Each leg of a solar rack is bolted between two upright cheeks of its foot. The M12 bolt passes through an upright slot, 13 x 53 mm, in each cheek, so the leg can be set 20 mm up or down. Something must then keep it at that height for 25 years, even if the bolt loses tension. Design that piece; one goes on the outside of each cheek.

With the slot's middle as datum, the cheek carries level ribs from 35 mm below to 35 mm above. They are 1 mm deep at a pitch of 2.5. The bolt's flange is 26.6 mm across, and the next bolt is 65 mm away. The worst leg pushes or pulls with 8.8 kN, shared by the two cheeks. We need 84,000 a year, outdoors, touching anodised aluminium.

A plain washer would hold the height by friction alone. This one has matching ribs, 12 of them at 2.5 mm, so it locks in steps of 2.5 mm.

Ribbed strip is extruded in 6061-T6, sawn into 30 mm lengths, drilled 13 mm from the flat back and anodised. The die makes the ribs, so none are cut. At 84,000 a year that saves the most work.

Thirty millimetres is the most that stays fully on the cheek's 70 mm of ribs at both ends of the 40 mm travel. It also carries the whole 26.6 mm bolt flange. Behind the ribs the strip is 5 mm thick, to bridge the slot. Half the worst load, 4.4 kN, spread over the rib roots beside the slot, 17 x 30 mm in all, is a shear of only 9 MPa. On the bolt hole it is 4,400 / (12 x 5) = 73 MPa.

The model, in CadQuery:

```python
"""Ribbed washer."""

import cadquery as cq

HOLE_M12 = 13
RIB_PITCH = 2.5
RIB_H = 1
WASHER_RIBS = 12
RIBBED_W, RIBBED_T = WASHER_RIBS * RIB_PITCH, 5


def ribs(root, middle, count):
    """A zigzag of ribs running upward about the height middle."""
    return [(root + RIB_H * (k % 2), middle + (k - count) * RIB_PITCH / 2) for k in range(2 * count + 1)]


RIBBED_SECTION = [(RIB_H + RIBBED_T, -RIBBED_W / 2), (RIB_H + RIBBED_T, RIBBED_W / 2), *ribs(0, 0, WASHER_RIBS)[::-1]]

washer = (
    cq.Workplane("YZ")
    .workplane(offset=-RIBBED_W / 2)
    .polyline(RIBBED_SECTION)
    .close()
    .extrude(RIBBED_W)
    .faces(">Y")
    .workplane(origin=(0, 0, 0))
    .hole(HOLE_M12)
)

result = washer
```
